A servomotor turns a robot arm's swivel through a gear of 88 teeth, module 2.5, whose axis lies parallel to the motor's at 140 mm; this part brings the motor's torque to that gear. Measured from the motor's flange face, the 35 mm shaft begins at a shoulder at 8 mm and ends at 65 mm, with a 10 mm key and an M10 thread in its end, the gear lies from 165 to 183 mm, and the housing holds a 6011 bearing (55 × 90 × 18 mm) from 120 to 138 mm, with a clear bore of 84 mm beyond it. The part carries 20 N m, and 50 N m at peak, at up to 3,850 rpm in grease; 500 are needed a year, from a shop that cannot grind teeth after hardening.

A centre distance of 140 mm at module 2.5 means 112 teeth in all, so this pinion has 24. At the peak they carry 50/0.030 = 1.7 kN, centred 174 mm from the motor's face. The motor's shaft should not take that alone, so the piece is a long sleeve with a ground 55 mm seat for the bearing, only 45 mm from the middle of the teeth.

It is turned from 42CrMo4, hobbed to finished size and nitrided, because a quench would distort teeth that cannot be ground afterwards. Behind the teeth a neck of 52 mm, below their 53.75 mm root, lets the hob run out over 20 mm. The keyway is slotted into an internal relief 4 mm wide. The teeth are 20 mm wide and overlap the gear by 1 mm on each side. A long M10 screw holds the pinion on the shaft, with its head sunk in the toothed end.

The part in build123d (millimetres):

```python
"""Swivel pinion."""

import math
from collections import namedtuple
from build123d import *

Seat = namedtuple("Seat", "plane d depth core above fine lead", defaults=(0, 0, 0, False, 0))  # round face or bore; core: the hole that is there before; fine: held to IT7; lead: depth of its chamfer
Spigot = namedtuple("Spigot", "plane d depth around lead", defaults=(0,))  # the plane lies on its end; around: the diameter that is cleared
Underside = namedtuple("Underside", "plane d depth width")  # the back of a flange that is depth thick, faced in to the diameter d
Recess = namedtuple("Recess", "d z0 z1 inside", defaults=(False,))  # a groove in a turned piece
Flat = namedtuple("Flat", "plane width height depth corner above")  # face or pocket with round corners
Round = namedtuple("Round", "outside inside", defaults=((),))  # (diameter, z) along a turned piece
Teeth = namedtuple("Teeth", "module count z0 z1")
Motor = namedtuple("Motor", "frame length flange pilot pcd m shaft shoulder reach key end_m socket lead kg name")


def polar(r, angle):
    return (r * math.cos(math.radians(angle)), r * math.sin(math.radians(angle)))


def corners(a, b, x=0, y=0):
    return tuple((x + i * a, y + j * b) for i, j in ((-1, -1), (1, -1), (1, 1), (-1, 1)))


def steps(z, *lands):
    """(diameter, z) points of lands, each given as (diameter, z of its far end)."""
    points = []
    for d, end in lands:
        points, z = points + [(d, z), (d, end)], end
    return tuple(points)


LEAD_IN = 0.5  # at 45 degrees, on turned edges
SEAT_LEAD = 1
LEAD_SLOPE = math.tan(math.radians(30))
TIGHT = 0.01  # m5 seats of inner rings
BACKLASH, GEAR_BACKLASH = 0.05, 0.07  # off each tooth of a spline or mitre gear, and of a spur gear
SPLINE_PLAY = 0.03
PITCH = {3: 0.5, 4: 0.7, 5: 0.8, 6: 1, 8: 1.25, 10: 1.5, 12: 1.75, 16: 2, 20: 2.5}
LARGE_MOTOR = Motor(176, 220, 18, 114.3, 200, 12, 35, 8, 65, 10, 10, 166, (0, -1, 0), 23, "AC servomotor 200 V 4.4 kW, 28 N m, to 4500 rpm, with 24 V brake, shaft seal and absolute encoder")
SWIVEL_PINION_TEETH = Teeth(2.5, 24, 164, 184)
PINION_BEARING_Z = 120
SWIVEL_PINION = Round(steps(8, (52, PINION_BEARING_Z - 1), (55 + TIGHT, PINION_BEARING_Z + 18), (62, 164), (65, 184)), steps(8, (35, 72), (11, 172), (18, 184)))
KEYWAY_RELIEF, HOB_RELIEF = Recess(45, 58, 62, True), Recess(52, 144, SWIVEL_PINION_TEETH.z0)


def outline(points, r=0):
    with BuildSketch() as sketch:
        area = sum(a[0] * b[1] - a[1] * b[0] for a, b in zip(points, (*points[1:], points[0])))
        Polygon(*(points if area > 0 else points[::-1]), align=None)
        if r:
            fillet(sketch.vertices(), r)
    return sketch.sketch


def rectangle(x0, x1, y0, y1, r=0):
    return outline(((x0, y0), (x1, y0), (x1, y1), (x0, y1)), r)


def half_tooth(module, count, r, thinner):
    """Half the angle of an involute tooth of 20 degrees at radius r."""
    pitch, pressure = module * count / 2, math.radians(20)
    there = math.acos(min(1, pitch * math.cos(pressure) / r))
    return math.degrees((math.pi * module / 2 - thinner) / (2 * pitch) + math.tan(pressure) - pressure - math.tan(there) + there)


def thinning(teeth):
    return GEAR_BACKLASH if teeth.module > 1 else BACKLASH


def flank(module, count, middle, side, thinner):
    """Four points from root to tip on one side of the tooth gap that lies at the angle middle."""
    pitch = module * count / 2
    root, tip = pitch - 1.25 * module, pitch + 1.1 * module
    start = max(root + 0.1 * module, pitch * math.cos(math.radians(20)))
    return [polar(r, middle + side * (180 / count - half_tooth(module, count, r, thinner))) for r in (root, start, (start + tip) / 2, tip)]


def toothed(module, count, gaps, thinner=BACKLASH):
    """The closed line through the tooth gaps at these angles."""
    edges = []
    for here, following in zip(gaps, gaps[1:] + gaps[:1]):
        a, b = flank(module, count, here, -1, thinner), flank(module, count, here, 1, thinner)
        edges += [Edge.make_three_point_arc(*a[:0:-1]), Edge.make_line(a[1], a[0]), Edge.make_line(a[0], b[0]), Edge.make_line(b[0], b[1]),
                  Edge.make_three_point_arc(*b[1:]), Edge.make_line(b[3], flank(module, count, following, -1, thinner)[3])]
    return Wire(edges)


def spline_points(count):
    """Outline of a splined bore of module 1."""
    side = [(r, half_tooth(1, count, r, BACKLASH - 2 * SPLINE_PLAY)) for r in (count / 2 + v for v in (-0.55, 0, 0.55, 1.1))]
    return [polar(r, 360 * k / count + a) for k in range(count) for r, a in [(r, -a) for r, a in side] + side[::-1]]


def section(turned):
    """(r, z) corners of a turned piece, up the outside and down the inside, with a lead-in on every outer edge."""
    inside = turned.inside or ((0, turned.outside[0][1]),)
    if inside[-1][1] < turned.outside[-1][1]:
        inside = (*inside, (0, inside[-1][1]), (0, turned.outside[-1][1]))
    ring = [Vector(d / 2, z) for d, z in dict.fromkeys((*turned.outside, *inside[::-1]))]
    points = []
    for before, here, after in zip(ring[-1:] + ring, ring, ring[1:] + ring[:1]):
        a, b = here - before, after - here
        deep_drilled = here.X == min(p.X for p in ring) and min(abs(here.Y - turned.outside[k][1]) for k in (0, -1)) > 60
        if here.X > 0 and a.normalized().cross(b.normalized()).Z > 0.99 and min(a.length, b.length) > 1.9 * LEAD_IN and not deep_drilled:
            points += [here - a.normalized() * LEAD_IN, here + b.normalized() * LEAD_IN]
        else:
            points.append(here)
    return [(p.X, p.Y) for p in points]


def boss(plane, d, z0, z1, points=((0, 0),), mode=Mode.ADD):
    with Locations(*[plane.location * Pos(x, y, (z0 + z1) / 2) for x, y in points]):
        Cylinder(d / 2, abs(z1 - z0), mode=mode)


def bore(plane, d, z0, z1, points=((0, 0),)):
    boss(plane, d, z0, z1, points, Mode.SUBTRACT)


def pad(plane, sketch, z0, z1, draft=0, mode=Mode.ADD):
    extrude(plane.offset(z0) * sketch, z1 - z0, dir=plane.z_dir, taper=draft, mode=mode)


def pocket(plane, sketch, z0, z1):
    pad(plane, sketch, z0, z1, mode=Mode.SUBTRACT)


def spin(points, plane=Plane.XY, mode=Mode.ADD):
    """Revolves (r, z) points about the plane's normal."""
    revolve(plane * (Plane.XZ * outline(tuple(points))), Axis(plane.origin, plane.z_dir), mode=mode)


def cut_teeth(teeth):
    """A tooth points toward +x."""
    line = toothed(teeth.module, teeth.count, [360 * (k + 0.5) / teeth.count for k in range(teeth.count)], thinning(teeth))
    pocket(Plane.XY, Face(Wire.make_circle(teeth.module * (teeth.count / 2 + 2)), [line]), teeth.z0, teeth.z1)


def cut_spline(count, z0, z1):
    pocket(Plane.XY, outline(spline_points(count)), z0, z1)


def keyway_depth(d, height):
    return d / 2 + 0.4 * height + 0.3


def cut_keyway(d, width, z0, z1, height=None):
    pocket(Plane.XY, rectangle(0, keyway_depth(d, height or width), -width / 2, width / 2), z0, z1)


def flat_outline(flat):
    with BuildSketch() as sketch:
        if flat.height > 2 * flat.corner:
            RectangleRounded(flat.width, flat.height, flat.corner)
        else:
            SlotOverall(flat.width, flat.height)
    return sketch.sketch


def tap_drill(holes):
    """Diameter and depth of the hole that is drilled before a tap, and how deep the tap goes."""
    pitch = holes.pitch or PITCH[holes.d]
    thread = holes.depth + (2 * pitch if holes.kind == "tap through" else 0)
    per_mm = 10 if holes.d - pitch < 13 else 2  # stock drills
    return round((holes.d - pitch + 0.01) * per_mm) / per_mm, thread + 2 * pitch, round(thread, 2)


def hole_section(holes):
    r = holes.d / 2
    if holes.kind.startswith("tap"):
        d, depth, thread = tap_drill(holes)
        return ((0, 0), (r, 0), (r, -thread), (d / 2, -thread), (d / 2, -depth), (0, -depth))
    if holes.kind == "bore":
        return ((0, 0), (r + SEAT_LEAD * LEAD_SLOPE, 0), (r, -SEAT_LEAD), (r, -holes.depth), (0, -holes.depth))
    return ((0, 0), (r, 0), (r, -holes.depth), (0, -holes.depth))


def machine(features):
    """Cuts faces, bores and pockets, and then all the holes."""
    drilled = []
    for f in features:
        if isinstance(f, Seat) and f.lead:
            spin(((0, f.above), (f.d / 2 + (f.lead + f.above) * LEAD_SLOPE, f.above), (f.d / 2, -f.lead), (f.d / 2, -f.depth), (0, -f.depth)), f.plane, Mode.SUBTRACT)
        elif isinstance(f, Seat):
            bore(f.plane, f.d, -f.depth, f.above)
        elif isinstance(f, Spigot):
            spin(dict.fromkeys(((f.d / 2 - f.lead * LEAD_SLOPE, 0), (f.around / 2, 0), (f.around / 2, -f.depth), (f.d / 2, -f.depth), (f.d / 2, -f.lead))), f.plane, Mode.SUBTRACT)
        elif isinstance(f, Underside):
            spin(corners(f.d / 4, f.width / 2, 0.75 * f.d, -f.depth - f.width / 2), f.plane, Mode.SUBTRACT)
        elif isinstance(f, Recess):
            spin(((f.d / 2, f.z0), (f.d / 2, f.z1), (0 if f.inside else f.d, f.z1), (0 if f.inside else f.d, f.z0)), mode=Mode.SUBTRACT)
        elif isinstance(f, Flat):
            pocket(f.plane, flat_outline(f), -f.depth, f.above)
        else:
            hole = Solid.revolve(Plane.XZ * outline(hole_section(f)).face(), 360, Axis.Z)
            drilled += [f.plane.location * Pos(x, y) * hole for x, y in f.points]
    if drilled:
        add(drilled, mode=Mode.SUBTRACT)


SWIVEL_PINION_KEYWAY = (LARGE_MOTOR.shaft, LARGE_MOTOR.key, LARGE_MOTOR.shoulder, KEYWAY_RELIEF.z0)
turned = SWIVEL_PINION
features = [KEYWAY_RELIEF, HOB_RELIEF]
teeth = SWIVEL_PINION_TEETH
spline = None
keyway = SWIVEL_PINION_KEYWAY

with BuildPart() as part:
    spin(section(turned))
    machine(features)
    if teeth:
        cut_teeth(teeth)
    if spline:
        cut_spline(spline.count, spline.z0, spline.z1)
    if keyway:
        cut_keyway(*keyway)

result = part.part
```
